When a running robot falls, its right knee drive often lands first. Design the guard that covers the front and underside of that drive; 100 a year, dry and dusty use.

Use the knee axis and the drive's output face as datum, and measure inboard from that face. The thigh frame's ring, 50 mm in radius, lies from 1 to 8 mm and has radial M3 threads 4.5 mm in, at 24 degrees above and 80 degrees below straight ahead. The drive, 49 mm in radius, reaches in to 60.5 mm and offers no fixing. The thigh covers end at a radius of 58.6 mm, and the shank swings past at 62 mm. The shank's top plate is bolted to the output face and sweeps past the ring just outboard of that face. The guard will be painted.

The only fixings are at the outer edge, and the drive runs on 52 mm further inboard. The guard is therefore a stiff, curved shell that hangs over the drive from two screws. A usual cover wall of about 2 mm would be too limp for that, so it is 5 mm thick at the edges and about 7 mm in the middle.

It is part of a ring, 135 degrees round, from 41 degrees above straight ahead to 94 below. Both screws lie well inside its ends. It runs from 0.5 to 63.5 mm inboard, 3 mm past the drive's back.

The bore has a radius of 50.05 mm, which leaves 0.05 mm for paint on the frame's ring and about 1 mm to the drive. The outside peaks near 57.3 mm, clear of covers and shank.

I use PA12 from powder: it is tough under a blow and needs no mould. The M3 heads sit in wells on 2.5 mm floors, about flush with the outside.

The part in FreeCAD (millimetres):

```python
"""Right knee cap.

The origin is the hip yaw drive's flange at the top of the thigh; x is forward, y left and z up.
The knee axis runs along y at x = 0, z = -165. The knee drive's output face is y = -33, and inboard is +y.
"""

import math
import FreeCAD as App
import Part
from FreeCAD import Vector

YAW_Z = -125
THIGH = 290
KNEE_Z, KNEE_Y = -THIGH - YAW_Z, 33  # knee flange from the yaw flange
PAINT_ROOM = 0.05  # where a painted shell lies round a frame
WELL_D = 6.6
WELL_FLOOR = 2.5
CLEAR = {2: 2.4, 2.5: 2.9, 3: 3.4, 4: 4.5, 5: 5.5, 6: 6.6, 8: 9}


class LARGE:
    """A joint module. Its output face is z = 0, its body lies toward -z and its sockets look along +x."""
    stack = 20  # length of the laminations
    seat = 8  # mounting face behind the output face
    front = 3  # front wall
    collar = 4.5  # flange of the ring gear

    z_wall = -seat - front
    z_collar = z_wall - collar
    z_core = z_collar - 3
    z_web = z_core - stack
    z_shield = z_web - 3.5
    z_rim = z_shield - 5
    z_board = z_rim - 2
    z_back = z_board - 11.5


KNEE_RING_R = 50
LEFT = Vector(0, 1, 0)
KNEE_CAP_ANGLES = (24, -80)
KNEE_CAP_R = 58


def polar(r, angle):
    return r * math.cos(math.radians(angle)), r * math.sin(math.radians(angle))


def shape(points):
    """A face from corners (u, v) or (u, v, radius)."""
    marks = []
    for a, b, c in zip([points[-1], *points], points, [*points[1:], points[0]]):
        at = Vector(b[0], b[1], 0)
        r = b[2] if len(b) > 2 else 0
        if not r:
            marks.append([at])
            continue
        u = (Vector(a[0], a[1], 0) - at).normalize()
        v = (Vector(c[0], c[1], 0) - at).normalize()
        half = u.getAngle(v) / 2
        middle = (u + v).normalize()
        marks.append([at + u * (r / math.tan(half)), at + middle * (r / math.sin(half) - r), at + v * (r / math.tan(half))])
    return joined(marks)


def joined(marks):
    """Arcs (three points) and corners (one point), joined by straight lines."""
    edges = []
    for mark, after in zip(marks, [*marks[1:], marks[0]]):
        if len(mark) == 3:
            edges.append(Part.Arc(*mark).toShape())
        if (mark[-1] - after[0]).Length > 1e-6:
            edges.append(Part.LineSegment(mark[-1], after[0]).toShape())
    return Part.Face(Part.Wire(edges))


def drilled(part, point, way, d, depth):
    """A hole from the point, against way."""
    return part.cut(Part.makeCylinder(d / 2, depth, point, way * -1))


def knee_cap_spots():
    """The screws' places on the frame's face; way points out of the frame."""
    ways = [polar(1, a) for a in KNEE_CAP_ANGLES]
    return [(Vector(KNEE_RING_R * x, KNEE_Y - 4.5, KNEE_Z + KNEE_RING_R * z), Vector(x, 0, z)) for x, z in ways]


def make_left_knee_cap():
    inner, outer, start, sweep = KNEE_Y + LARGE.z_back - 3, KNEE_Y + 5, 41, 135
    seat = KNEE_RING_R + PAINT_ROOM
    section = shape([(seat, inner), (KNEE_CAP_R - 3, inner, 3), (KNEE_CAP_R + 0.5, 2, 200), (KNEE_CAP_R - 3, outer - 5.5, 1), (seat, outer - 5.5)])
    section.Placement = App.Placement(Vector(0, 0, KNEE_Z), App.Rotation(LEFT, -start))
    part = section.revolve(Vector(0, 0, KNEE_Z), LEFT, sweep)
    for point, way in knee_cap_spots():
        top = point + way * 20
        part = drilled(part, top, way, CLEAR[3], 21)
        part = drilled(part, top, way, WELL_D - 0.6, 20 - WELL_FLOOR)
    return part


left = make_left_knee_cap()

result = left.mirror(Vector(0, 0, 0), LEFT)
Part.show(result)
```
